A robot's cables plug in at the rear of its foot, in a box with a resolver board, and this is the box's lower part. Take the rear wall's outside, the middle of the width and the foot's surface as zero. The rear wall takes a 58 mm motor connector (30 mm to the right, 65 up), a 25 mm data connector (75 left, 75 up), a 40 mm gland (116 right, 50 up) and an M8 earth bolt. Two 40 mm glands face forward, 55 and 116 mm right, 50 up. The foot has four M6 threads, 50 and 135 mm ahead, 20 and 150 right, and an M8 earth thread, 70 ahead and 2 left. The board, 130 × 80 mm, stands on six M3 standoffs. A lid closes the top at 130 mm and both ends, screwed at six points and sealed by foam. A guard begins 186 mm ahead. The box must keep out dust and jets; 1,000 a year.

Since the lid closes both ends, the tray can be one bent strip, with no welded corners to leak or distort. It is laser cut from 2.5 mm DC01, bent four times and powder coated.

The section is a channel 160 mm deep from rear to front and 130 mm high, 350 mm wide. That holds the board beside the connectors, with their nuts inside. At the top both walls turn outward into 22 mm lips. They stiffen the long edges and give the lid's foam a flat seat, and the front lip still ends 4 mm before the guard.

All openings are cut in the flat, so each connector's hole is true to its neighbours. Six 4.2 mm holes in the floor and six 7.1 mm holes in the lips take clinched standoffs. These give the thin sheet real threads and leave no loose nuts under the board. A 9 mm hole in the floor lets an earth bolt reach the foot. Open edges are brushed to 0.3 mm, to spare cables and hands.

The rear wall's earth hole is 9 mm too: at 8 mm an M8 bolt would have no play, and the coat would narrow the hole further. Powder coat insulates, so a spot 20 mm across is masked round that hole, on the inside, where the earth terminals bear; otherwise the tray would not be surely earthed.

The foam seals only the lid, and a jet's water could creep between foot and floor to the floor's eleven holes. So the tray is set on the foot in a bead of sealant that runs round them all. The foot ends 36 mm ahead of the rear wall and the rear standoffs' holes begin at 43 mm, so the bead's rear run must lie in the 7 mm between. More sealant is laid round the rear earth bolt, under its nut.

CAD program (build123d, mm):

```python
"""Connector tray.

The origin is on the robot's first axis, at floor level: x looks ahead, y to the left and z up.
The brief's zero is at (-635, 0, 35).
"""

from math import radians, tan
from typing import NamedTuple
from build123d import *

X, Y, Z = Vector(1, 0, 0), Vector(0, 1, 0), Vector(0, 0, 1)


class Holes(NamedTuple):
    """Like holes: their mouths, the way out of the metal, and a kind: clear, blind, ream, tap, tap through, pocket or seat."""

    at: list
    out: Vector
    d: float
    depth: float
    kind: str = "clear"
    fine: float = 0

    @property
    def pitch(self):
        return self.fine or COARSE_PITCH[self.d]


class Strip(NamedTuple):
    """Bent sheet: the corners (x, z) of its underside, its edges in y, its thickness and inner bend radius."""

    path: list
    y0: float
    y1: float
    t: float
    r: float


def facing(way, at=(0, 0, 0), turn=0):
    """The place at a point whose z looks that way. Its x lies along X, or along Y if it looks along X, and is then turned."""
    side = Y if abs(way.X) > 0.9 else X
    return Plane(at, x_dir=side - way * side.dot(way), z_dir=way).location * Rot(0, 0, turn)


def point(place, x=0, y=0, z=0):
    return (place * Pos(x, y, z)).position


COARSE_PITCH = {3: 0.5, 4: 0.7, 5: 0.8, 6: 1, 8: 1.25, 10: 1.5, 12: 1.75, 16: 2, 20: 2.5, 24: 3}
CLEARANCE = {3: 3.4, 5: 5.5, 6: 6.6, 8: 9, 10: 11, 12: 13.5, 16: 17.5, 24: 26}
TAP_RUN_OUT = 2  # pitches of core hole under a blind thread
DRILL_POINT = 140
EDGE = 0.5  # chamfer of the mouths of seats and reamed holes; the tray has none
SHEET_EDGE = 0.3  # the open edges of sheet that is too long to tumble are brushed to this
FOOT_HEIGHT = 35
BOX_FRONT, BOX_REAR, BOX_TOP, BOX_HALF, BOX_LIP, BOX_T = -475, -635, 165, 175, 22, 2.5
TRAY = Strip([(BOX_REAR - BOX_LIP, BOX_TOP - BOX_T), (BOX_REAR, BOX_TOP - BOX_T), (BOX_REAR, FOOT_HEIGHT), (BOX_FRONT, FOOT_HEIGHT),
              (BOX_FRONT, BOX_TOP - BOX_T), (BOX_FRONT + BOX_LIP, BOX_TOP - BOX_T)], -BOX_HALF, BOX_HALF, BOX_T, BOX_T)
LID_STANDOFF = (5, 7.1, 6)
LID_SCREWS = [(x, y) for x in (BOX_REAR - 14, BOX_FRONT + 14) for y in (-140, 0, 140)]
TRAY_LID_SEATS = Holes([(x, y, BOX_TOP) for x, y in LID_SCREWS], Z, LID_STANDOFF[1], BOX_T)
TRAY_FLOOR = FOOT_HEIGHT + BOX_T  # a bead of sealant on the foot runs round all of the floor's holes
TRAY_HOLES = Holes([(x, y, TRAY_FLOOR) for x in (-500, -585) for y in (-150, -20)], Z, CLEARANCE[6], BOX_T)
BASE_EARTH = Holes([(-565, 2, FOOT_HEIGHT)], Z, 8, 15, "tap")
TRAY_BOND = Holes([Vector(BASE_EARTH.at[0]) + Z * BOX_T], Z, CLEARANCE[8], BOX_T)
INLET_Z, SUPPLY_Y, HARNESS_Y = 85, -116, -55
TRAY_GLANDS = Holes([(BOX_FRONT, y, INLET_Z) for y in (HARNESS_Y, SUPPLY_Y)], X, 40, BOX_T)
TRAY_SUPPLY = Holes([(BOX_REAR, SUPPLY_Y, INLET_Z)], -X, TRAY_GLANDS.d, BOX_T)
TRAY_MOTOR = Holes([(BOX_REAR, -30, INLET_Z + 15)], -X, 58, BOX_T)
TRAY_DATA = Holes([(BOX_REAR, 75, INLET_Z + 25)], -X, 25, BOX_T)
TRAY_EARTH = Holes([(BOX_REAR + BOX_T, 140, INLET_Z + 25)], X, CLEARANCE[8], BOX_T)  # inside, a spot 20 across is masked from the powder coat
BOARD_LENGTH, BOARD_WIDTH, BOARD_T, BOARD_HOLE_INSET, BOARD_HOLE_D, BOARD_STANDOFF = 130, 80, 1.6, 5, 3.2, 12
BOARD_PLACE = Pos(-555, 85, FOOT_HEIGHT + BOARD_STANDOFF) * Rot(0, 0, -90)
BOARD_HOLES = Holes([(i * (BOARD_LENGTH / 2 - BOARD_HOLE_INSET), j * (BOARD_WIDTH / 2 - BOARD_HOLE_INSET), BOARD_T) for i in (-1, 0, 1) for j in (-1, 1)], Z, BOARD_HOLE_D, BOARD_T)
STANDOFF_D = 4.2
TRAY_STANDOFFS = Holes([point(BOARD_PLACE, x, y, BOX_T - BOARD_STANDOFF) for x, y, _ in BOARD_HOLES.at], Z, STANDOFF_D, BOX_T)


def outline(corners):
    """A polygon; a corner with a third number is rounded to that radius."""
    with BuildSketch() as sketch:
        with BuildLine():
            Polyline([c[:2] for c in corners], close=True)
        make_face()
        for x, y, radius in (c for c in corners if len(c) == 3):
            fillet(sketch.vertices().sort_by_distance((x, y, 0))[0], radius)
    return sketch.sketch.face()


def spun(corners, place=Pos()):
    """The solid that a polygon of (radius, z) sweeps about the z of a place."""
    return place * Solid.revolve(Plane.XZ * outline(corners), 360, Axis.Z)


def hole_section(holes):
    """Half the section of one hole, from 1 above its mouth. Threads are plain, at the major diameter."""
    r, depth = holes.d / 2, holes.depth
    tip = lambda radius, z: [(radius, z), (0, z - radius / tan(radians(DRILL_POINT / 2)))]
    mouth = [(0, 1), (r + EDGE, 1), (r + EDGE, 0), (r, -EDGE)] if holes.kind in ("seat", "ream") else [(0, 1), (r, 1)]
    if holes.kind == "tap":
        core = r - holes.pitch / 2
        return mouth + [(r, -depth), (core, -depth)] + tip(core, -depth - TAP_RUN_OUT * holes.pitch)
    if holes.kind == "ream":
        return mouth + [(r, -depth), (r - 0.1, -depth), (r - 0.1, -depth - 1), (0, -depth - 1)]
    return mouth + [(r, -depth), (0, -depth)]


def drill(*patterns):
    """Cuts patterns of holes in the part that is being built."""
    for holes in patterns:
        cutter = spun(hole_section(holes))
        add([facing(holes.out, at) * cutter for at in holes.at], mode=Mode.SUBTRACT)


def strip_section(strip, *radii):
    """The section of a sheet with square bends; the first of them may have radii of their own."""
    path = [Vector(*p) for p in strip.path]
    ways = [(b - a).normalized() for a, b in zip(path, path[1:])]
    ups = [Z.cross(way) * strip.t for way in ways]
    under, over = [strip.path[0]], [tuple(path[0] + ups[0])[:2]]
    for k in range(1, len(ways)):
        rises = ways[k - 1].cross(ways[k]).Z > 0
        r = radii[k - 1] if k <= len(radii) else strip.r
        under.append((*strip.path[k], r + strip.t * rises))
        over.append((*tuple(path[k] + ups[k - 1] + ups[k])[:2], r + strip.t * (not rises)))
    return outline(under + [strip.path[-1], tuple(path[-1] + ups[-1])[:2]] + over[::-1])


def cut_edges(blank, t):
    """The edges at which a blank's narrow cut faces meet its two skins."""
    cuts = [face for face in blank.faces() if any(abs(edge.length - t) < 0.001 for edge in face.edges())]
    return [edge for face in cuts for edge in face.edges() if abs(edge.length - t) > 0.001]


def bent(strip, *holes, brushed=False):
    with BuildPart() as sheet:
        extrude(Plane.XZ.offset(-strip.y0) * strip_section(strip), strip.y1 - strip.y0, dir=Y)
        if brushed:
            chamfer(cut_edges(sheet.part, strip.t), SHEET_EDGE)
        drill(*holes)
    return sheet.part


TRAY_ALL_HOLES = [TRAY_HOLES, TRAY_BOND, TRAY_STANDOFFS, TRAY_LID_SEATS, TRAY_GLANDS, TRAY_SUPPLY, TRAY_MOTOR, TRAY_DATA, TRAY_EARTH]

result = bent(TRAY, *TRAY_ALL_HOLES, brushed=True)
```
